Design the housing of a robot's elbow joint. Datum: where the joint's axis z (toward the motor) meets the branch's axis x.

Along z:
- Output end at -42; the forearm turns 0.5 beyond.
- Clamp ring, 72 across, -42 to -37, twelve M3 x 12 countersunk screws on a 63 circle from 0°.
- Crossed roller bearing 30 x 55 x 10 from -37; its split outer ring must be clamped.
- Flexible gear cup, 51 across, turning from -22.
- Fixed gear ring, 70 across, -14 to -8. Eight M3 bolts on a 62 circle, 15° either side of each axis, reach 11.5 past it.
- Motor case, 69.96 across, -8 to 21, centred by its first 2 mm in the same housing bore as the gear ring; its rear plate, 70.5 across, to 24.5; brake and board behind, under an 80 mm cap ending at 57.

Along x, a tube's 67.96 spigot enters from 52.5 to 42, held by six radial M4 screws. Wires leave there. A 1.5 mm band covers the screws, flush at 80.

Peak torque 57 N m. 100 a year.

Two hollow barrels crossing at right angles suit a casting. At 100 a year I choose A356 in sand round one core, then bore the seats.

The barrel is 80 across, with a 4 mm wall round the motor. The bearing seat is 0.2 mm shallower than the bearing, so the clamp ring presses on the split outer ring and not on the housing. Behind it a 45.5 mm shoulder stops the bearing. Then the bore steps to 53.2, clear of the gear cup, and to 70 for the gear ring.

Both circles of M3 threads run in the same thick collar, from opposite ends. In depth their holes end only 0.7 mm apart, but they stand 15° apart round the circle, so their axes lie 8 mm apart. The way through the branch starts above z = -6, which leaves that collar whole.

The branch ends in a 68 mm socket with a 4.5 mm wall and a ledge that stops the spigot. At 57 N m the socket, less its six screw holes, sees about 4 MPa in bending. The rear rim slopes 18°: it passes over the branch, and opens the far side lower for access.

CAD program (build123d, mm):

```python
"""Middle housing."""

from dataclasses import dataclass
from functools import cache
from build123d import *

PITCH = {2: 0.4, 2.5: 0.45, 3: 0.5, 4: 0.7, 5: 0.8, 6: 1, 8: 1.25}  # ISO metric coarse
CLEAR = {2: 2.4, 2.5: 2.9, 3: 3.4, 4: 4.5, 5: 5.5, 6: 6.6}  # ISO 273 medium
SUNK_HEAD = 2.24  # ISO 10642, in diameters
LEAD = 0.4  # lead-in chamfer
BOND = 0.06
GAP = 0.5  # between a housing and the neck that turns against it
BAND_T, BAND_STRETCH = 1.5, 0.025  # a band is moulded that much under its neck's size
RIM_SLANT = 18
BLEND = 3
NECK_WALL = 4.5
NECK_LEDGE = 2
NECK_SINK = 0.3
RECESS = 8
RING_GAP = 0.2  # a roller bearing, made 0 to 0.1 under its width, stands that far out of its seat, so that its ring clamps it and not the housing
SEAL_T = 3
WAVE_T = 0.8
PLATE_T = 3.5
PLATE_LIP = 1.2
HUB_PILOT = 3
TUBE_BUSH_L = 4
ENCODER_H = 5.5


@dataclass(frozen=True)
class JointSize:
    """One size of joint. Its z axis runs from the output to the cap; the branch leaves along +x at z = 0."""

    name: str
    d: float  # outside
    front: float  # from the branch's axis to the output end
    stub: float  # from the joint's axis to the branch's band
    band: float
    top: float  # from the branch's axis to the cap's face
    rim: float  # to the cap's rim, on the joint's axis
    crown: float  # radius of the cap's edge
    cap_screw: tuple  # thread, length, radius
    wall: float
    neck_screw: tuple  # thread, count
    recess_d: float  # in the output flange's spigot, where the harness turns
    roller: tuple  # crossed roller bearing: bore, outside, width
    shoulder: float  # the housing's bore behind it
    ring: tuple  # bearing ring: outside, thickness, screw circle, screws
    o_ring: float
    hub_t: float
    gear: tuple  # strain wave set: size, pitch circle, outside, width, bolt circle, length of the cup
    boss: tuple  # its output boss: outside, bore, thickness, screw circle, thread, screw length, screws
    motor: tuple  # outside, stack, end winding, stator bore, rotor bore
    bearing: tuple  # rotor bearing: bore, outside, width
    shaft_bore: float  # at the cable tube's bush
    tube: tuple  # cable tube: outside, bore
    tube_flange: float
    brake: tuple  # outside, height, screw circle, thread, length of its own screws and of the board's
    encoder: tuple  # rotor ring outside and inside, output ring outside
    board_d: float
    tie_bolt: tuple  # length, and the holes in the circular spline
    wire: float
    torque: tuple  # rated, peak

    neck_l = property(lambda j: j.band - GAP)
    neck_d = property(lambda j: j.d - 2 * BAND_T)
    band_bore = property(lambda j: round(2 * (1 - BAND_STRETCH) * j.neck_d) / 2)
    neck_bore = property(lambda j: j.neck_d - 2 * NECK_WALL)
    way_d = property(lambda j: j.neck_bore - 2 * NECK_LEDGE)  # the cored way behind a neck
    room_d = property(lambda j: j.d - 2 * j.wall)
    plate_d = property(lambda j: j.room_d - 1.5)
    roller_pitch = property(lambda j: (j.roller[0] + j.roller[1]) / 2)
    cup_room = property(lambda j: max(j.gear[1] + 2.4, j.shoulder))
    tie_angles = property(lambda j: [a for a in staggered(j.tie_bolt[1]) if a % 90 != 45 or j.cap_screw[2] > j.gear[4] / 2 + 5])  # all but those under the cap's posts
    hub_flats = property(lambda j: j.bearing[0] - 2)  # across the flats that drive the brake's hub
    shaft_way = property(lambda j: j.shaft_bore - 0.5)  # the drilled bore before it
    inner_ring_d = property(lambda j: j.bearing[0] + 0.32 * (j.bearing[1] - j.bearing[0]))
    pilot_d = property(lambda j: max(j.motor[0] + BOND, j.brake[2] + j.brake[3] + 2))  # the motor case's mouth: it takes the rear plate, and clears the tips of the brake's screws
    seal_d = property(lambda j: j.bearing[1] - 2)
    boss_d = property(lambda j: j.bearing[1] + 4)  # round a rotor bearing, inside the end winding
    z_spigot = property(lambda j: -j.front - j.band)
    z_roller = property(lambda j: -j.front + j.ring[1])
    z_hub = property(lambda j: j.z_roller + j.roller[2] - HUB_PILOT)  # end of the output flange
    z_boss = property(lambda j: j.z_roller + j.roller[2] + j.hub_t)
    z_shoulder = property(lambda j: j.z_boss - 1.5)
    z_spline = property(lambda j: j.z_boss + j.gear[5])
    z_case = property(lambda j: j.z_spline + j.gear[3])
    z_collar = property(lambda j: j.z_case + 2)
    z_front_bearing = property(lambda j: j.z_case + SEAL_T + 0.5)
    z_stack = property(lambda j: j.z_front_bearing + j.bearing[2] + 1)
    z_stack_end = property(lambda j: j.z_stack + j.motor[1])
    z_plate = property(lambda j: j.z_stack_end + j.motor[2] + 1.5)
    z_brake = property(lambda j: j.z_plate + PLATE_T)
    z_rear_bearing = property(lambda j: j.z_brake - PLATE_LIP - WAVE_T - j.bearing[2])
    z_lid = property(lambda j: j.z_brake + j.brake[1])  # the brake's back
    z_encoder = property(lambda j: j.z_lid - 2.5)
    z_shaft_end = property(lambda j: j.z_lid - 0.3)
    z_bush = property(lambda j: j.z_shaft_end - LEAD - TUBE_BUSH_L)
    z_tube_end = property(lambda j: j.z_lid + 2.2)
    z_board = property(lambda j: j.z_lid + ENCODER_H)
    z_liner = property(lambda j: j.z_spigot + RECESS - 1)
    z_cap_screw = property(lambda j: j.z_plate + (0.6 if 2 * j.cap_screw[2] < j.gear[2] else 0.2) + j.cap_screw[1])  # its tip stays off the motor case


MIDDLE = JointSize("Middle", d=80, front=42, stub=42, band=11, top=57, rim=31, crown=10, cap_screw=(2.5, 30, 33),
                   wall=4, neck_screw=(4, 6), recess_d=30, roller=(30, 55, 10), shoulder=45.5, ring=(72, 5, 63, 12), o_ring=36, hub_t=5, gear=(20, 50.8, 70, 6, 62, 8), boss=(32, 16, 2, 24, 4, 20, 8),
                   motor=(50, 14, 4, 35, 26), bearing=(17, 26, 5), shaft_bore=12, tube=(10, 8.5), tube_flange=1.5, brake=(56, 14.5, 50, 3, 18, 25), encoder=(33, 23, 20), board_d=63, tie_bolt=(50, 12), wire=2.2, torque=(28, 57))
RING_SCREW_L = 12
UP, DOWN = (Align.CENTER, Align.CENTER, Align.MIN), (Align.CENTER, Align.CENTER, Align.MAX)


def turned(*corners):
    """The half section of a round piece. A corner is (diameter, z), or (diameter, z, chamfer)."""
    points, spots = [], [Vector(c[0] / 2, c[1]) for c in corners]
    for k, (corner, spot) in enumerate(zip(corners, spots)):
        neighbours = spots[k - 1], spots[(k + 1) % len(spots)]
        points += [spot + (n - spot).normalized() * corner[2] for n in neighbours] if len(corner) > 2 else [spot]
    with BuildSketch(Plane.XZ) as half:
        with BuildLine():
            Polyline(*points, close=True)
        make_face()
    return half.sketch


def drill(d, depth):
    Cylinder(d / 2, depth, align=DOWN, mode=Mode.SUBTRACT)


def tap_blind(m, depth, spare=2.0):
    drill(m, depth)
    drill(m - PITCH[m], depth + spare * PITCH[m])


@cache
def countersink_tool(head, bore, depth):
    return Solid.revolve(turned((0, -depth), (bore, -depth), (bore, (bore - head) / 2), (head + 0.4, 0.2), (0, 0.2)).face(), 360, Axis.Z)


def countersink(m, depth, sink=0.0):
    head, bore = SUNK_HEAD * m + 2 * sink, CLEAR[m]
    add(countersink_tool(head, bore, depth), mode=Mode.SUBTRACT)


FLIP = Rot(180, 0, 0)


def circle_of(d, angles, z=0.0, down=False):
    """Places on a circle about z, looking up or down. angles: a list, or a count."""
    angles = [360 * k / angles for k in range(angles)] if isinstance(angles, int) else angles
    return [Rot(0, 0, a) * Pos(d / 2, 0, z) * (FLIP if down else Location()) for a in angles]


def round_about(d, angles, z):
    """Places on a cylinder about z, looking outward."""
    return [Rot(0, 0, a) * Pos(d / 2, 0, z) * Rot(0, 90, 0) for a in angles]


def staggered(count):
    return [360 * (k + 0.5) / count for k in range(count)]


def facing(origin, normal, x_dir):
    return Plane(origin=origin, x_dir=x_dir, z_dir=normal).location


def neck_holes(j, d):
    """The radial screws of a neck, or of the spigot in it, whose shoulder lies at z = 0."""
    return round_about(d, staggered(j.neck_screw[1]), j.neck_l / 2)


@cache
def neck(j):
    """The socket at each end of a link: a spigot stops on its ledge, radial screws hold it, and the band covers them."""
    with BuildPart() as socket:
        revolve(turned((j.neck_bore, 0), (j.neck_d, 0), (j.neck_d, j.neck_l), (j.neck_bore, j.neck_l, LEAD)), Axis.Z)
        with Locations(*neck_holes(j, j.neck_d)):
            countersink(j.neck_screw[0], NECK_WALL + 1, NECK_SINK)
    return socket.part


def branch_neck(j):
    return facing((j.stub, 0, 0), (1, 0, 0), (0, 0, 1))


def rim_plane(j, lift=0.0):
    return Plane(Pos(0, 0, j.rim + lift) * Rot(0, -RIM_SLANT, 0))


def housing_body(j, front, stub, rear):
    """Barrel and branch, outside."""
    with BuildPart() as body:
        with Locations(Pos(0, 0, -front - BLEND) * Rot(0, 0, 180)):
            Cylinder(j.d / 2, front + BLEND + rear, align=UP)
        with Locations(facing((0, 0, 0), (1, 0, 0), (0, 0, -1))):
            Cylinder(j.d / 2 - 0.1, stub + BLEND, align=UP)
        fillet(body.edges().filter_by(GeomType.BSPLINE), BLEND)
        split(bisect_by=Plane.XY.offset(-front), keep=Keep.TOP)
        split(bisect_by=Plane.YZ.offset(stub), keep=Keep.BOTTOM)
    return body.part


def branch_way(j, length):
    """The cored way through the branch; it stops at the collar that carries the gear."""
    with BuildPart() as way:
        with Locations(facing((0, 0, 0), (1, 0, 0), (0, 0, 1))):
            Cylinder(j.way_d / 2, length, align=UP)
        with Locations((0, 0, j.z_collar)):
            drill(j.d - 2, j.d)
    return way.part


j = MIDDLE

spline_d, floor, roller_end = j.gear[2], j.z_roller + RING_GAP, j.z_roller + j.roller[2]
step = [(j.shoulder, j.z_shoulder), (j.cup_room, j.z_shoulder)] if j.shoulder < j.cup_room else []
with BuildPart() as shell:
    add(housing_body(j, j.front, j.stub, j.top))
    split(bisect_by=rim_plane(j), keep=Keep.BOTTOM)
    add(branch_way(j, j.stub), mode=Mode.SUBTRACT)
    revolve(turned((0, -j.front), (j.ring[0] + 0.2, -j.front), (j.ring[0] + 0.2, floor), (j.roller[1], floor, LEAD), (j.roller[1], roller_end), (j.shoulder, roller_end), *step,
                   (j.cup_room, j.z_spline), (spline_d, j.z_spline), (spline_d, j.z_collar, LEAD), (j.room_d, j.z_collar), (j.room_d, j.top), (0, j.top)), Axis.Z, mode=Mode.SUBTRACT)
    with Locations(branch_neck(j)):
        add(neck(j))
    with Locations(*circle_of(j.ring[2], j.ring[3], floor, down=True)):
        tap_blind(3, RING_SCREW_L - j.ring[1] + 0.8)
    with Locations(*circle_of(j.gear[4], j.tie_angles, j.z_spline)):
        tap_blind(3, j.tie_bolt[0] - (j.z_brake - j.z_spline) + 0.8)

result = shell.part
```
